Four leads, 11.2 mm across as a bundle, run through the hollow drive that rolls a welding robot's forearm. The drive's input shaft spins round them at up to 2,750 rpm and must never touch them.

Zero is the reducer's output face, counted backward. The spinning bore is 19 mm across and ends, with its pulley's screw heads, at 65. The output face has a 24 mm bore and turns with the forearm. The forearm tube, screwed against that face, has a recess 30 across and 3 deep, with a 17 mm hole beyond. The guard must turn with the forearm. The leads twist by up to half a turn each way behind it. We need 300 a year.

Leads that twist and slide call for a smooth, slippery wall, so the guard is a thin tube turned from acetal rod. It needs no grease, and its wall won't scrape the jackets. Sharp ends to its bore would, just where the leads twist and bend away, so both are rounded to a radius of 0.5 mm.

The sizes come from the gap. An outside diameter of 17 leaves 1 mm all round to the spinning 19 mm bore. A 14 mm bore gives the 11.2 mm bundle room to twist, and 1.5 mm of wall remain.

The tube reaches 75 mm back from the output face, 10 mm past the last screw heads, so the leads are clear of everything that spins before they bend away.

At the front a flange, 3 thick and just under 30 across, fills the tube's recess. The reducer's face overlaps it by 3 mm all round and shuts it in, so no screws or glue are needed, and it turns with the forearm.

CAD program (FreeCAD, mm):

```python
"""Cable liner. It lies along x, which points forward; the reducer's output face, the brief's zero, is at x = 112."""

import FreeCAD as App
import Part
from FreeCAD import Vector

FRONT = Vector(1, 0, 0)

WAVE_J4_OUT_Z = 20
J4_SEAT_X = 92
J4_OUT_X = J4_SEAT_X + WAVE_J4_OUT_Z
LINER_D, LINER_BORE, LINER_X, LINER_FLANGE_D, LINER_FLANGE_T = 17, 14, J4_SEAT_X - 55, 30, 3  # its flange is shut in between the tube and the reducer
LINER_ROUND = 0.5  # radius at both ends of the bore, which spares the leads' jackets

r, wide, end = LINER_D / 2, LINER_FLANGE_D / 2 - 0.03, J4_OUT_X + LINER_FLANGE_T

tip = Part.makeCone(r - 0.5, r, 0.5, Vector(LINER_X, 0, 0), FRONT)
tube = Part.makeCylinder(r, J4_OUT_X - LINER_X - 0.5, Vector(LINER_X + 0.5, 0, 0), FRONT)
flange = Part.makeCylinder(wide, LINER_FLANGE_T, Vector(J4_OUT_X, 0, 0), FRONT)
bore = Part.makeCylinder(LINER_BORE / 2, end - LINER_X + 2, Vector(LINER_X - 1, 0, 0), FRONT)
liner = tip.multiFuse([tube, flange]).cut(bore).removeSplitter()

bore_edges = [e for e in liner.Edges if isinstance(e.Curve, Part.Circle) and abs(e.Curve.Radius - LINER_BORE / 2) < 0.01]
liner = liner.makeFillet(LINER_ROUND, bore_edges)  # the bore's two edges are the smallest

result = liner
Part.show(result)
```
